Front end of a wheel gearmotor: it bolts to the robot's bracket and holds the output bearings. Datum: the mounting face; positive toward the gears.
- Bracket: 32 mm locating hole; four M5 screws on a 40 mm circle at 45 degrees and every 90 from there, entering 7 mm. It must lie flat on the face.
- Two ball bearings, 28 outside and 7 wide, at -2 to +5 and +8 to +15. They take the shaft's thrust both ways.
- Ring gear: 50 outside, register 36.5 with its floor at +15; flange face at +13, against a gasket.
- Four M3 screws on a 42 mm circle at 0, 90, 180 and 270 degrees clamp the gearhead from this side; their 3 mm high heads seat at +4.
- Loads: 211 N on the front bearing, 148 N on the rear, 6 Nm of reaction. Mass matters.
- Quantity: 300 a year.

The bearings stand close together and carry an overhung wheel, so their seats must be in line. I turn both of them, and the spigot for the ring gear, in one chucking. Aluminium 6061 keeps the mass down; 211 N spread over a 28 × 7 mm seat is about 1 MPa.

Between the seats I leave a rib 3 mm wide with a 25 mm bore. Each outer ring bears on one side of it, so the one rib takes thrust in both directions.

The front seat runs out through a 31.95 mm pilot, 2 mm high, which centres the unit in the bracket. The clamping screws' heads sit in 6 mm bores 4 mm deep, 1 mm below the face, so the bracket lies flat. The M5 threads are blind and 8 mm deep, and their drill points stop short of the gasket face, so no grease can creep out along them.

The model, in FreeCAD:

```python
"""Front flange. The mounting face is at z = 22, not 0; z runs toward the gears."""

import math
import FreeCAD as App
import Part
from FreeCAD import Vector

PILOT_PLAY = 0.05
EDGE = 0.3
DRILL_POINT = 118
PITCH = {2: 0.4, 2.5: 0.45, 3: 0.5, 4: 0.7, 5: 0.8}
CLEAR = {2: 2.2, 2.5: 2.9, 3: 3.4}
OUTPUT_BEARING = (15, 28, 7)  # 6902
BODY_D = 50
PILOT_D, PILOT_Z, FACE_Z = 32, 20, 22
MOUNT, MOUNT_R, MOUNT_DEPTH = 5, 20, 8  # four M5 on a circle of 40
FLANGE_BACK = 35
REGISTER_D, SPIGOT_L = 36.5, 2
OUTPUT_RIB_D = 25
CASE_SCREW = 3
CASE_SCREW_R = 21
CASE_SCREW_Z = 26
HEAD_BORE_D = 6
JOURNAL_BACK = FLANGE_BACK + SPIGOT_L


def boss(d, z0, z1):
    return Part.makeCylinder(d / 2, z1 - z0, Vector(0, 0, z0))


def rims(shape, *places):
    """The round edges about the axis at each (diameter, station)."""
    return [e for e in shape.Edges if isinstance(e.Curve, Part.Circle) for d, z in places
            if abs(e.Curve.Radius - d / 2) < 1e-3 and (e.Curve.Center - Vector(0, 0, z)).Length < 1e-3]


def drill_depth(size, thread):
    return thread + 3 * PITCH[size]


def tapped(size, thread, z):
    """A blind thread from the face at z, with the tap drill's hole beyond it."""
    core, deep = (size - PITCH[size]) / 2, drill_depth(size, thread)
    point = Part.makeCone(core, 0, core / math.tan(math.radians(DRILL_POINT / 2)), Vector(0, 0, z + deep))
    return boss(size, z, z + thread).multiFuse([boss(2 * core, z + thread, z + deep), point])


def polar(shape, radius, count, start=0):
    moved = shape.translated(Vector(radius, 0, 0))
    return [moved.rotated(Vector(0, 0, 0), Vector(0, 0, 1), start + i * 360 / count) for i in range(count)]


seat, spigot, width = OUTPUT_BEARING[1], REGISTER_D - PILOT_PLAY, OUTPUT_BEARING[2]

flange = boss(PILOT_D - PILOT_PLAY, PILOT_Z, FACE_Z).multiFuse([
    boss(BODY_D, FACE_Z, FLANGE_BACK),
    boss(spigot, FLANGE_BACK, JOURNAL_BACK),
]).removeSplitter()
flange = flange.cut(boss(OUTPUT_RIB_D, PILOT_Z, JOURNAL_BACK))
flange = flange.cut(boss(seat, PILOT_Z, PILOT_Z + width))
flange = flange.cut(boss(seat, JOURNAL_BACK - width, JOURNAL_BACK))
flange = flange.makeChamfer(EDGE, rims(flange, (PILOT_D - PILOT_PLAY, PILOT_Z), (BODY_D, FACE_Z),
                                       (spigot, JOURNAL_BACK), (seat, PILOT_Z), (seat, JOURNAL_BACK)))

case_hole = boss(CLEAR[CASE_SCREW], FACE_Z, FLANGE_BACK).fuse(boss(HEAD_BORE_D, FACE_Z, CASE_SCREW_Z))
flange = flange.cut(polar(case_hole, CASE_SCREW_R, 4))
flange = flange.cut(polar(tapped(MOUNT, MOUNT_DEPTH, FACE_Z), MOUNT_R, 4, 45))

result = flange.removeSplitter()
Part.show(result)
```
